A folding machine's welded clamping beam carries 23 removable fingers on a rail. Measure from the nose line: "up" along the beam's 48° slope, "back" square to it.

- Finger stems seat 250 mm up, from 45 to 105 mm back, and lean on the rail's front, 45 mm back, up to 311 mm.
- Each has a 13.9 mm key and an M12 T-nut (DIN 508, slot 14, 22 mm wide), 80 mm back.
- Fingers stand anywhere along 3200 mm; nuts must come out without dismantling the beam.
- A 40 mm face plate begins 315 mm up, 25 to 65 mm back. A 30 mm plate meets the rail's back from 274 mm up.
- Beam arms: 3540 mm apart.
- Clamping with 280 kN tips the stems forward and opens the line's middle by an estimated 2.6 mm against its ends; the noses must still press evenly.
- 60 a year.

Evenness decides this part. Its lower edge and front are milled to an arc that sets the ends of the line 2.5 mm higher than its middle, which leaves 0.1 mm of the estimated 2.6; sample folds must confirm it. Milling follows welding and annealing, so their distortion is cut away too. S355 flat bar suits the welds.

The stems tip forward and press hardest in front of the slot. The slot therefore lies 35 mm behind the front, with 28 mm of solid lip before its neck.

The neck, 14 mm wide, follows the arc to guide the keys. The head above it runs straight; 25 mm wide, it gives a 22 mm nut 1.5 mm of play each way, and the neck strays only 0.9 mm. Gates of 44 × 26 mm beyond both ends of the finger line let the nuts out.

At the top the rail laps 30 mm behind the face plate, to be welded to the plate's edge and back. A fillet along the edge has no place: the stems end only 4 mm below the plate, about 2 mm at the ends of the line, and milling the front would cut it away. The rail's upper front edge therefore has a 45° bevel, cut before welding, that reaches 10 mm behind the finished front at mid-length and 12 mm at the rail's ends; the weld fills it and is milled flush.

CAD program (build123d, mm):

```python
"""Tool rail. Front, lower edge and the slot's neck are milled to the camber; the T-slot runs from gate to gate.
Origin at mid-length, 250 up and 80 back from the nose line; y points up the slope, z forward and square to it."""

from math import cos, radians, sin
from build123d import *

RIGHT = (1, 0, 0)
BACK = (0, 1, 0)
SIDES = (1, -1)  # right end first
WORK_LENGTH = 3200
INNER, HOUSING_T = 1770, 40
OUTER = INNER + HOUSING_T
SLOPE = 48
FACE, FACE_FRONT, FACE_T = -45, -25, 40  # fronts of the tool rail and of the face plate, which stands proud of it
TOOL_RAIL, TOOL_RAIL_T, SLOT_BEHIND = (250, 315), 60, 35  # the fingers bear on the lip in front of the slot
SLOT_Z, SLOT_GATE_X, SLOT_GATE = FACE - SLOT_BEHIND, 1690, (44, 26, 8)  # a gate for the nuts at each end: length, width, radius
SLOT_W, SLOT_HEAD, SLOT_LIP, SLOT_FLOOR = 14, 25, 16, 25  # T-slot 14, DIN 650
RAIL_LAP, RAIL_LAP_Z = 30, FACE_FRONT - FACE_T - SLOT_Z  # the rail reaches on behind the face plate, and is welded to its edge and its back
RAIL_BEVEL = 10  # behind the finished front at mid-length; the weld to the plate's edge fills it and is milled flush, for the stems' upper ends lean on it
CAMBER = 2.5  # the ends of the finger line stand this much over its middle: about what beam (1.9) and bed (0.7) give when a full sheet is clamped
CAMBER_Y, CAMBER_Z = sin(radians(SLOPE)), cos(radians(SLOPE))  # its shares up the face and out of it
SLOT_HEAD_Z = 0.9  # the slot's neck follows the camber; its head runs straight, through the middle of that rise


def both(size):
    return (-size / 2, size / 2)


def rounded(plane, w, h, r, wall=0):
    """A rectangle with round corners; with a wall, the section of a tube."""
    with BuildSketch(plane) as shape:
        RectangleRounded(w, h, r)
        if wall:
            RectangleRounded(w - 2 * wall, h - 2 * wall, max(r - wall, 1), mode=Mode.SUBTRACT)
    return shape.sketch


def block(x, y, z, mode=Mode.ADD):
    with Locations((min(x), min(y), min(z))):
        Box(abs(x[1] - x[0]), abs(y[1] - y[0]), abs(z[1] - z[0]), align=Align.MIN, mode=mode)


def pocket(x, y, z):
    block(x, y, z, Mode.SUBTRACT)


def camber(x):
    return CAMBER * (2 * x / WORK_LENGTH) ** 2


def cambered(plane, half, levels, share):
    """A band between two arcs that rise toward its ends by a share of the camber."""
    with BuildSketch(plane) as band:
        with BuildLine():
            lower, upper = [ThreePointArc(*[(x, level + share * camber(x)) for x in (-half, 0, half)]) for level in levels]
            for end in (0, 1):
                Line(lower @ end, upper @ end)
        make_face()
    return band.sketch


height, rough = TOOL_RAIL[1] - TOOL_RAIL[0], SLOT_BEHIND + CAMBER
with BuildPart() as p:
    block(both(2 * INNER), (-CAMBER, height + RAIL_LAP), (SLOT_BEHIND - TOOL_RAIL_T, rough))
    pocket(both(2 * INNER), (height, height + RAIL_LAP), (RAIL_LAP_Z, rough))
    chamfer(p.edges().filter_by(Axis.X).sort_by_distance((0, height, rough))[0], RAIL_BEVEL + CAMBER)  # cut into the rough bar, before welding
    pocket(both(2 * SLOT_GATE_X), (SLOT_LIP, SLOT_FLOOR), [SLOT_HEAD_Z + z for z in both(SLOT_HEAD)])
    for s in SIDES:
        extrude(rounded(Plane((s * SLOT_GATE_X, 0, SLOT_HEAD_Z), RIGHT, BACK), *SLOT_GATE), SLOT_FLOOR, both=True, mode=Mode.SUBTRACT)
    extrude(cambered(Plane.XZ, SLOT_GATE_X, both(SLOT_W), CAMBER_Z), SLOT_FLOOR, both=True, mode=Mode.SUBTRACT)
    extrude(cambered(Plane.XZ, OUTER, (SLOT_BEHIND, rough + CAMBER), CAMBER_Z), height + RAIL_LAP, both=True, mode=Mode.SUBTRACT)
    extrude(cambered(Plane.XY, OUTER, (-3 * CAMBER, 0), CAMBER_Y), TOOL_RAIL_T, both=True, mode=Mode.SUBTRACT)

result = p.part
```
